Four of these hold a sheet-steel equipment box down on a vehicle frame, two at each end of the box.
- Box: upright end wall of 1.5 mm steel, its bottom edge level with the frame's top.
- Frame: flat tube, 60 mm wide, with an M6 rivet nut 15 mm out from the wall. The nut's head is 9.9 mm across and stands 0.6 mm proud. The screw has a 13.6 mm collar.
- A post stands 60 mm out from the wall.
- Load: the filled box weighs 19 kg. Its batteries put the centre of mass about 55 mm off the middle, toward one end, and the screws of the two ends are 430 mm apart. At 3 g on rough ground that is 175 N upward at each foot of the heavier end.
- The box is taken off from above.
- 1,200 a year, outdoors.

A wall and a rail at right angles ask for a plain angle: one leg on each, 28 mm long and 40 mm wide, laser-cut from 2 mm DC01 and bent once. The upright leg leaves a flat of about 24 mm above the bend for spot welds to the thin wall.

The hole sits 15 mm from the wall. It is 11 mm wide, so it drops over the proud head of the rivet nut and the foot lies flat on the rail. The screw's 13.6 mm collar still bears all round.

At 175 N the leg bends with at most 175 x 15 = 2.6 N m. Beside the hole the section is only 29 x 2 mm, and that is 136 MPa, just under the 140 MPa at which the softest DC01 yields. The screw's collar already holds the leg 8 mm from the wall, so the true lever is shorter. The foot ends 28 mm out, well short of the post, so a hexagon key reaches the screw from above.

CAD program (FreeCAD, mm):

```python
"""Box foot."""

import math

import FreeCAD as App
import Part
from FreeCAD import Vector

RIVET_NUT_CLEAR = 11
FOOT_L, FOOT_W, FOOT_T, FOOT_HOLE = 28, 40, 2, 15


def point(x, z):
    """A point of the profile, on the side face at -y."""
    return Vector(x, -FOOT_W / 2, z)


t = FOOT_T
c = 2 * t  # common centre of the bend's two arcs, in x and z
outer_mid = c - 2 * t * math.sqrt(0.5)
inner_mid = c - t * math.sqrt(0.5)

profile = Part.Wire([
    Part.LineSegment(point(0, FOOT_L), point(0, c)).toShape(),
    Part.Arc(point(0, c), point(outer_mid, outer_mid), point(c, 0)).toShape(),
    Part.LineSegment(point(c, 0), point(FOOT_L, 0)).toShape(),
    Part.LineSegment(point(FOOT_L, 0), point(FOOT_L, t)).toShape(),
    Part.LineSegment(point(FOOT_L, t), point(c, t)).toShape(),
    Part.Arc(point(c, t), point(inner_mid, inner_mid), point(t, c)).toShape(),
    Part.LineSegment(point(t, c), point(t, FOOT_L)).toShape(),
    Part.LineSegment(point(t, FOOT_L), point(0, FOOT_L)).toShape(),
])
foot = Part.Face(profile).extrude(Vector(0, FOOT_W, 0))
foot = foot.cut(Part.makeCylinder(RIVET_NUT_CLEAR / 2, t + 2, Vector(FOOT_HOLE, 0, -1)))

result = foot
Part.show(result)
```
